A cap is needed for the rear end of a motor's stator tooth. It carries the coil's end turns and presents the coil's two ends to a ring board. Measure x from the motor's axis along the tooth, y sideways, z rearward from the iron.
- Tooth: 2.6 mm wide, yoke from x = 16.2, a 0.8 mm hole at x = 16.8. Liners 0.125 mm thick lap 1 mm over the cap's sides.
- Coil: sixteen turns of 0.7 mm wire, 0.76 mm over enamel, wound under tension; first layer between x = 11.5 and 16.1.
- Stripped wire ends stand upright at (16.45, -1.80) and (16.3, 3.12).
- The board rests at z = 4.2.
- The housing's bore has a radius of 18 mm. Neighbouring teeth, at 30°, slide in lengthwise. Each tooth has a 0.7 mm round tongue at radius 17.15, +15°, and a groove for its neighbour's tongue at -15°.
- The tooth's tip ends at a radius of 10.5 mm. The rotor, 10.25 mm in radius, passes it from the rear and turns inside.
- Up to 155 °C, with soldering close by. 240,000 a year.

Soldering heat and 155 °C call for PPS-GF40, injection-moulded. A 1 mm plate with the tooth's outline gives the liners their lap. On it, with all heights taken from the iron, a saddle 1.55 mm high with 0.5 mm rounded edges lets the wire turn without a sharp bend.

A cheek at the tip holds the first layer. It is 2 mm high to x = 11.5 and rises to 2.8 mm only inside x = 11.1, which leaves room for the second layer. The outer wall is 4.2 mm high, so the board rests on it. Two grooves in this wall pinch the coil's ends upright. Parallel sides 0.7 mm apart, like the stripped wire, would leave no squeeze on the wire and no draft for the mould. So the grooves have 0.6° of draft a side and a width of 0.67 mm at the top. They narrow to 0.63 mm at z = 2.3, where the wire has stepped out into them, and squeeze it by 0.03 to 0.07 mm from there up. Their round ends are narrower than the wire too, so they are centred 0.1 mm behind it and don't hold it short of its place.

The wall's back is cut to a flat at 17.4 mm, 0.6 mm inside the housing's bore, so the gate's stub touches nothing. Its outer corners are relieved: the neighbour's tongue passes the one at -15°, and the other is cut alike. These reliefs have the same 0.6° of draft. If the plate's sides reached the joints at ±15° exactly, they would leave no gap to the neighbours, and a cap moulded slightly wide would jam as the teeth slide together. So each of these sides stands 0.1 mm back from its joint. A tapered peg of 0.7 mm finds the hole in the iron.

The model, in build123d:

```python
"""Rear insulator. Two grooves in its wall pinch the coil's start and end, and hold them upright for the connection ring; a flat on its back takes the gate."""

from math import cos, radians, tan
from build123d import *

FRAME = 40
HALF = FRAME / 2
EDGE_BREAK = 0.2
TEETH = 12
HALF_PITCH = 180 / TEETH
SHEET_T, SHEETS = 0.5, 45
STACK_L = SHEET_T * SHEETS
TOOTH_W, TIP_BACK, TIP_EDGE, SLOT_MOUTH, SLOT_R = 2.6, 11.6, 11.05, 1.5, 0.25
YOKE_X, YOKE_KNEE, JOINT_R = 16.2, 3.5, 16.3
TONGUE_AT = 17.15
TONGUE_D = 0.7
PEG_X = 16.8
PEG_D = 0.7
PEG_L = 1.5
LINER_T = 0.125
LINER_PROUD = 1
SADDLE_H, SADDLE_R, CHEEK_R = 1.55, 0.5, 10.55
CHEEK_STEPS = [(11.5, 2), (11.1, 2.8)]  # x and height: it holds the first layer, and steps back for the second
REAR_WALL = (17.7, 4.2)
REAR_CAP_FLAT = 17.4
JOINT_GAP = 0.1  # from the plate's sides to the joints with the neighbours
GROOVE_W, GROOVE_ROOM = 0.67, 0.1  # width at the wall's top, and how far the round end is set behind the wire
WIRE_D, WIRE_LAY, WIRE_BEND_R = 0.7, 0.76, 0.95  # bare, over its enamel, and round the saddle
LAYER_STEP = WIRE_LAY * cos(radians(30))
TURNS = [
    *[(0, place, place, 0, 0) for place in range(5)], (0, 5, 5, 0, 0.6),
    (1, 5.5, 5.5, 0.7, 1.4), (1, 4.5, 4.5, 0.7, 1.2), *[(1, place + 0.5, place + 0.5, 0.7, 0.75) for place in (3, 2, 1)], (1, 0.5, 0.5, 0.7, 1.3),
    *[(2, place, place + 1, 1.45, 1.85) for place in range(3)], (2, 3, 0, 2.2, None),
]
LEAD_XS, LEAD_STEP_H = (16.45, 16.3), (1.35, 2.3)  # a coil's start and end step out into grooves of the rear wall
RING_H = REAR_WALL[1]
RING_T = 1
LEAD_PROUD = 0.3
DRAFT, FINE_DRAFT = 1, 0.6


def slope(angle):
    return tan(radians(angle))


def both_sides(points):
    """A plan outline from the corners of its +y half, front to rear."""
    return [(x, -y) for x, y in points] + points[::-1]


def drafted(outline, length, angle):
    """An outline extruded along its normal, with walls that lean in by the angle."""
    base = Plane(outline.face())
    with BuildPart() as body:
        extrude(outline, length)
        draft(body.faces().sort_by(Axis(base.origin, base.z_dir))[1:-1], base, angle)
    return body.part


def in_slot(x, y):
    """A point beside the tooth that lies along +x: x along the middle of its slot, y from there toward the tooth."""
    return tuple(Vector(x, -y).rotate(Axis.Z, HALF_PITCH))[:2]


SLOT_WALL = [in_slot(TIP_EDGE, SLOT_MOUTH / 2), (TIP_BACK, TOOTH_W / 2), (YOKE_X, TOOTH_W / 2), (YOKE_X, YOKE_KNEE), in_slot(JOINT_R, 0)]


def tooth_outline(outer_r, bore_r):
    """One tooth with its tip and its twelfth of the yoke."""
    with BuildSketch() as outline:
        Polygon(*both_sides([in_slot(bore_r - 1, SLOT_MOUTH / 2), *SLOT_WALL, in_slot(HALF, 0)]), align=None)
        Circle(outer_r, mode=Mode.INTERSECT)
        Circle(bore_r, mode=Mode.SUBTRACT)
        fillet([outline.vertices().sort_by_distance(corner)[0] for corner in both_sides(SLOT_WALL[1:3])], SLOT_R)
    return outline.sketch


def insulator(wall_r, wall_h, back=HALF, width=HALF):
    """An end cap for one tooth: a plate of the tooth's outline, cut to back and width, a saddle between a cheek and a wall, and a peg."""
    with BuildPart() as cap:
        with BuildSketch() as plate:
            add(tooth_outline(wall_r, CHEEK_R))
            Rectangle(back, width, align=(Align.MIN, Align.CENTER), mode=Mode.INTERSECT)
        extrude(amount=LINER_PROUD)
        with BuildSketch(Plane.YZ.offset(CHEEK_STEPS[-1][0])):
            RectangleRounded(TOOTH_W, 2 * SADDLE_H, SADDLE_R)
            Rectangle(TOOTH_W, SADDLE_H, align=(Align.CENTER, Align.MAX), mode=Mode.SUBTRACT)
        extrude(amount=YOKE_X - CHEEK_STEPS[-1][0] + EDGE_BREAK)
        for (x, height), side in [*[(step, Align.MAX) for step in CHEEK_STEPS], ((YOKE_X, wall_h), Align.MIN)]:
            with BuildSketch(Plane.XY.offset(LINER_PROUD), mode=Mode.PRIVATE) as foot:
                add(plate.sketch)
                with Locations((x, 0)):
                    Rectangle(FRAME, FRAME, align=(side, Align.CENTER), mode=Mode.INTERSECT)
            add(drafted(foot.sketch, height - LINER_PROUD, FINE_DRAFT))
        with Locations((PEG_X, 0)):
            Cone(PEG_D / 2 - PEG_L * slope(DRAFT), PEG_D / 2, PEG_L, align=(Align.CENTER, Align.CENTER, Align.MAX))
    return cap.part


def coil_corners():
    """The wire's corners from start to end, each with its radius: forward on the tooth's -y side, back on its +y side."""
    def run(layer, place, way):
        return YOKE_X - LINER_T - (place + 0.5) * WIRE_LAY, way * (TOOTH_W / 2 + LINER_T + WIRE_LAY / 2 + layer * LAYER_STEP)

    def lead(x, start):
        heights = (RING_H + RING_T + LEAD_PROUD, *LEAD_STEP_H[::-1])
        return [(Vector(along, start[1], STACK_L + h), WIRE_BEND_R) for along, h in zip((x, x, start[0]), heights)]

    crown = SADDLE_H + WIRE_LAY / 2
    corners, behind = lead(LEAD_XS[0], run(*TURNS[0][:2], -1)), None
    for layer, out, back, front, rear in TURNS:
        radius = WIRE_BEND_R + layer * LAYER_STEP
        if behind is not None:
            corners.append((Vector(*run(layer, out, -1), STACK_L + crown + behind), radius))
        corners += [(Vector(*run(layer, place, way), -crown - front), radius) for place, way in ((out, -1), (back, 1))]
        if rear is not None:
            corners.append((Vector(*run(layer, back, 1), STACK_L + crown + rear), radius))
        behind = rear
    return corners + lead(LEAD_XS[1], run(layer, back, 1))[::-1]


def coil_ends(tooth):
    """Where the start and the end of a tooth's coil pass through the connection ring."""
    corners = coil_corners()
    return [tuple(end.rotate(Axis.Z, 2 * HALF_PITCH * tooth))[:2] for end, _ in (corners[0], corners[-1])]


with BuildPart() as cap:
    add(insulator(*REAR_WALL, back=REAR_CAP_FLAT))
    with BuildSketch(mode=Mode.PRIVATE) as reliefs:  # a neighbour's tongue slides past the corner at -15 degrees; the other is cut alike
        with PolarLocations(TONGUE_AT + TONGUE_D, 2, -HALF_PITCH, 4 * HALF_PITCH):
            SlotCenterToCenter(2 * TONGUE_D, TONGUE_D + EDGE_BREAK)
    with BuildSketch(mode=Mode.PRIVATE) as joints:  # the plate's sides stand back, so that the neighbours slide past
        with PolarLocations(HALF, 2, -HALF_PITCH, 4 * HALF_PITCH):
            Rectangle(HALF, 2 * JOINT_GAP)
    with BuildSketch(Plane.XY.offset(LINER_PROUD), mode=Mode.PRIVATE) as grooves:  # narrower than the wire, to pinch it
        with Locations(*[(x - WIRE_D + GROOVE_ROOM, y) for x, y in coil_ends(0)]):
            SlotCenterToCenter(2 * WIRE_D, GROOVE_W - 2 * (RING_H - LINER_PROUD) * slope(FINE_DRAFT))
    for outline in [*reliefs.sketch.faces(), *joints.sketch.faces(), *grooves.sketch.faces()]:  # each cut widens upward, to leave the mould
        add(drafted(outline, RING_H, -FINE_DRAFT), mode=Mode.SUBTRACT)

result = cap.part
```
